Ten heat pipes draw heat from a server processor. This part holds them on the processor's lid and passes on the clamping force. Datum: centre of the lid's top, x along the pipes, z up.

- Lid: 72 mm in x, 75 mm in y. The contact face, pipes included, is flat within 0.1 mm.
- Pipes: 6 mm, pressed to a D 4.9 mm high, flats at z = 0. Runs at y = ±6.6, ±12.8, ±19, ±25.2 and ±31.4. The shortest are straight only to x = ±16, then bend up.
- A steel plate lies on top at z = 13. M3 screws enter 4.5 mm deep at (±9, ±16) and 5.7 mm at (±9, 0).
- The plate's four arms run out at 53° to x. From 35 mm off centre they slope down at 35°.
- Load: 538 N downwards through the plate.
- Quantity: 20,000 a year.

Everything that the pipes need runs along x, so one extruded section in 6063-T6 gives all ten grooves, and sawing gives the length. The pipes are soldered in, and nickel plating lets the solder wet the aluminium. An extruded face this wide can be a few tenths of a millimetre out of flat, so after soldering the base and the pipes are skimmed together to z = 0. The program shows the finished section: the extrusion needs about 0.4 mm more underneath, but the pipes are pressed to reach only 0.1 mm below z = 0, so that the cut leaves 0.3 mm of their 0.4 mm wall.

The pipes touch the lid themselves, so aluminium is enough. The grooves are 6.06 mm, which leaves a film of solder. At 6.2 mm pitch, full ribs between them would be 0.14 mm thick at the pipes' axis. I stop the ribs 3.6 mm above the lid, where they are about 1.2 mm thick and can be extruded.

The length is 35.5 mm, since the pipes begin to rise at about that point. The top is flat over about 56 mm and slopes down to about 5 mm high at the long sides; a square corner would hit the plate's arms.

The outer four threads stand between two grooves. Drilled 7.2 mm deep, they keep about 1.2 mm of metal to the pipes. The inner two stand over the solid middle and go 9 mm deep.

CAD program (FreeCAD, mm):

```python
"""Base."""

import math

import FreeCAD as App
import Part
from FreeCAD import Vector

PIPE_D = 6
PIPE_Z = 1.9
PIPE_FIRST, PIPE_PITCH = 6.6, 6.2
PIPES = "ABCDE"  # from the middle outward
BASE_Y, BASE_H = 71, 13
BASE_X = 35.5
BASE_END_H, BASE_TOP_Y = 5.5, 58
GROOVE_D, GROOVE_RIB_Z = PIPE_D + 0.06, 3.6  # a film of solder round each pipe
BRACKET_SCREWS = [(x, y) for x in (-9, 9) for y in (-16, 16)]  # between two grooves
BAR_SCREWS = [(-9, 0), (9, 0)]
M3 = 3
M3_CORE = 2.5
BASE_THREADS = [(BRACKET_SCREWS, 6.3, 7.2), (BAR_SCREWS, 7.8, 9)]  # places, depth of tap and drill


def run_y(name):
    """Distance of a pipe's groove from the middle of the base."""
    return PIPE_FIRST + PIPES.index(name) * PIPE_PITCH


def pipe_grooves():
    """The grooves of one side, joined below the ribs between them."""
    r = GROOVE_D / 2
    rib = math.sqrt(r**2 - (GROOVE_RIB_Z - PIPE_Z) ** 2)  # from a groove's middle to its rib
    inner, outer = run_y("A") - r, run_y("E") + r
    x = -BASE_X / 2
    first = Vector(x, inner, 0)
    last = Vector(x, inner, PIPE_Z)
    edges = [Part.LineSegment(first, last).toShape()]
    for name in PIPES:
        y = run_y(name)
        if name != "A":
            start = Vector(x, y - rib, GROOVE_RIB_Z)
            edges.append(Part.LineSegment(last, start).toShape())
            last = start
        end = Vector(x, outer, PIPE_Z) if name == "E" else Vector(x, y + rib, GROOVE_RIB_Z)
        edges.append(Part.Arc(last, Vector(x, y, PIPE_Z + r), end).toShape())
        last = end
    corner = Vector(x, outer, 0)
    edges.append(Part.LineSegment(last, corner).toShape())
    edges.append(Part.LineSegment(corner, first).toShape())
    return Part.Face(Part.Wire(edges)).extrude(Vector(BASE_X, 0, 0))


profile = [
    (-BASE_Y / 2, 0), (BASE_Y / 2, 0), (BASE_Y / 2, BASE_END_H),
    (BASE_TOP_Y / 2, BASE_H), (-BASE_TOP_Y / 2, BASE_H), (-BASE_Y / 2, BASE_END_H),
    (-BASE_Y / 2, 0)]
outline = Part.makePolygon([Vector(-BASE_X / 2, y, z) for y, z in profile])
base = Part.Face(outline).extrude(Vector(BASE_X, 0, 0))
# the long edges above the underside
long_edges = [e for e in base.Edges if e.BoundBox.XLength > 1 and e.BoundBox.ZMin > 1]
base = base.makeFillet(2, long_edges)

grooves = pipe_grooves()
base = base.cut(grooves).cut(grooves.mirror(Vector(0, 0, 0), Vector(0, 1, 0)))

for places, tap, drill in BASE_THREADS:
    for diameter, depth in ((M3, tap), (M3_CORE, drill)):
        for x, y in places:
            base = base.cut(Part.makeCylinder(diameter / 2, depth, Vector(x, y, BASE_H - depth)))

result = base
Part.show(result)
```
